Hinge pin wanted for the lever of a conveyor stopper, 3,000 a year.

It passes through two steel cheeks and the lever between them, all bored 10 mm. Counted from the left cheek's outer face, the left cheek takes 11.8 mm, the fork 20.4 mm and the right cheek 9.8 mm: 42 mm in all. The lever is 20 mm wide but hollow in the middle, so it bears on two hubs 6 mm wide, one beside each cheek. A spring coil surrounds the pin in the hollow.

The lever swings through 24° at every pallet, and its full range is 59°. The worst blow loads the pin with 5,000 N across its axis; nothing pushes it lengthwise except vibration. A fitter must be able to take it out on the line with pliers, and it must not work loose by itself.

Half of the 5,000 N passes from each hub to its cheek. From mid-hub to the middle of the thicker cheek is 9.1 mm, so the pin bends with at most 2,500 × 9.1 / 97 mm³ = 235 MPa. Shear is 32 MPa. C45 at 48 HRC carries that easily; the hardness is there for wear from the swinging.

The pin is turned from bar, ground to 9.96 mm so that it turns in the 10 mm bores, and blackened.

A flat head, 12.5 mm across and 1.8 mm thick, stops it at the left. At the right a 2 mm cross hole takes a split pin, which pliers can open and which cannot shake out. The hole's centre is 44.4 mm from the head: 42 for the cheeks, 1 for a shim ring, 0.4 for play and half the hole. The shank ends 3 mm beyond the hole's centre.

CAD program (build123d, mm):

```python
"""Lever pin."""

from build123d import *

RUN_FIT = 0.04  # off a shaft that turns or slides in a reamed hole
HOLDER_W = 42
CHEEK_PAD = 1
CHEEK_FLAT = 1
PIVOT_D = 10
PIVOT_HEAD_D = 12.5
PIN_HEAD_T = 1.8
PIN_HEAD_EDGE = 0.4
PIN_END = 1.5
SHIM_T = 1
PIVOT_END_PLAY = 0.4
SPLIT_HOLE = 2
LEFT_FACE, RIGHT_FACE = -HOLDER_W / 2 - CHEEK_PAD, HOLDER_W / 2 - CHEEK_FLAT
SPLIT_Z = RIGHT_FACE - LEFT_FACE + SHIM_T + PIVOT_END_PLAY + SPLIT_HOLE / 2  # from under the lever pin's head
PIVOT_L = SPLIT_Z + SPLIT_HOLE / 2 + PIN_END + 0.5


def half_section(points):
    """The outline of a round piece as (diameter, z), ready to revolve."""
    with BuildSketch(Plane.XZ) as section:
        with BuildLine():
            Polyline([(d / 2, z) for d, z in points], close=True)
        make_face()
    return section.sketch


def pin_head(d):
    return [(d - 2 * PIN_HEAD_EDGE, -PIN_HEAD_T), (d, PIN_HEAD_EDGE - PIN_HEAD_T), (d, 0)]


shank = PIVOT_D - RUN_FIT
section = half_section([(0, -PIN_HEAD_T), *pin_head(PIVOT_HEAD_D), (shank, 0), (shank, PIVOT_L - 0.5), (shank - 1, PIVOT_L), (0, PIVOT_L)])
with BuildPart() as pin:
    revolve(section, Axis.Z)
    with Locations((0, 0, SPLIT_Z)):
        Cylinder(SPLIT_HOLE / 2, 2 * PIVOT_D, rotation=(90, 0, 0), mode=Mode.SUBTRACT)

result = pin.part
```
